- The job: rear wall of a wooden tool case's base, 560 mm long. It carries the lid's hinges, and loose tools rest on it when the case hangs from its front.
- Measure from the outer face, bottom edge and mid-length (x along, z up).
- End walls meet it with six fingers each, 4.9 high, 10 long, 10 apart, the lowest centred at z 7.5.
- The floor panel is 6 thick, underside at z 6, its edge 5.5 behind the outer face.
- The lid's rim closes on it at z 65. Two hinges at x ±219 have leaves 60 long and 1.5 thick, each with three 2.5 × 16 wood screws 22 apart, 5.5 in from the outer face. The leaves mustn't hold the rims apart.
- Pushing the open lid against its stop loads each hinge with about 120 N, inward and down.
- Two standing studs, 6 high, at x ±255, z 16, with 2.5 × 12 screws.
- Indoors, dry to damp; 3,000 a year.

Hinge screws driven down into the rim decide the thickness: with their axes 5.5 mm from the outside, a 10 mm wall leaves 3.25 mm of wood behind them. The wall is oak with lengthwise grain, routed from planed strip.

The hinge mortises are 1.6 mm deep for 1.5 mm leaves, so the wood meets first. They are 60.4 mm long and run right through the wall's thickness, which leaves no corners to square. The push on the lid presses the leaves onto the rim and shears the screws, rather than drawing them out. Pilot holes of 1.8 mm go 16 mm below the mortise floor.

The stud screws enter 6 mm. Their pilots are 7 mm deep, so 3 mm of oak stays unbroken inside.

Six finger gaps of 5.1 mm at each end give large side-grain glue faces. The floor groove, 5 mm deep, stops inside the joints.

The part in CadQuery (millimetres):

```python
"""Base back."""

import cadquery as cq

length = 560
base_h = 65
wall, finger, glue_line = 10, 5, 0.1
corner_r = 4
rim_break = 0.5
fit = 0.2  # play in grooves, housings and mortises
panel_t = 6
groove_z = 6
groove_depth = 5
pilot_d = 1.8
pilot_depth = 7
latch_x = 219
hinge_x = latch_x
hinge_l = 60
mortise_depth = 1.6
hinge_screw_pitch, hinge_screw_in, hinge_screw_l = 22, 5.5, 16
stud_x = 255
stud_in = 16
hinge_holes = [s * hinge_x + k * hinge_screw_pitch for s in (-1, 1) for k in (-1, 0, 1)]
base_stud_holes = [(s * stud_x, stud_in) for s in (-1, 1)]
outside, inside = cq.Workplane("XZ"), cq.Workplane("XZ", origin=(0, wall, 0))


def gap_heights(height, first):
    """Middles of the gaps between a wall's fingers; first is the row of the lowest one. The top row takes what is left of the height."""
    rows = height // finger
    middles = {(row + 0.5) * finger for row in range(first, rows, 2)}
    return sorted(middles | {height - finger / 2} if (rows - first) % 2 else middles)


def jointed_board(span, height, first):
    """A wall along x with its outer face on y = 0 and fingers at both ends."""
    gaps = (
        cq.Workplane("XY")
        .pushPoints([(s * span / 2, 0, z) for s in (-1, 1) for z in gap_heights(height, first)])
        .box(2 * wall, 2 * wall, finger + glue_line)
    )
    return (
        cq.Workplane("XY")
        .box(span, wall, height, centered=(True, False, False))
        .edges("|Z and <Y")
        .fillet(corner_r)
        .edges(">Z and (not >Y)")
        .chamfer(rim_break)
        .cut(gaps)
    )


def base_wall(span, first):
    return (
        jointed_board(span, base_h, first)
        .copyWorkplane(inside)
        .center(0, groove_z + (panel_t + fit) / 2)
        .slot2D(span - 2 * wall + panel_t + fit, panel_t + fit)
        .cutBlind(groove_depth)
    )


def with_mortises(board, rim):
    """A back wall with its rim cut out and drilled for the hinges."""
    mortises = (
        cq.Workplane("XY", origin=(0, 0, rim))
        .pushPoints([(-hinge_x, 0), (hinge_x, 0)])
        .box(hinge_l + 2 * fit, 2 * wall, 2 * mortise_depth)
    )
    return (
        board.cut(mortises)
        .copyWorkplane(cq.Workplane("XY", origin=(0, 0, rim)))
        .pushPoints([(x, hinge_screw_in) for x in hinge_holes])
        .hole(pilot_d, hinge_screw_l + mortise_depth)
    )


board = with_mortises(base_wall(length, 1), base_h)

result = board.copyWorkplane(outside).pushPoints(base_stud_holes).hole(pilot_d, pilot_depth)
```
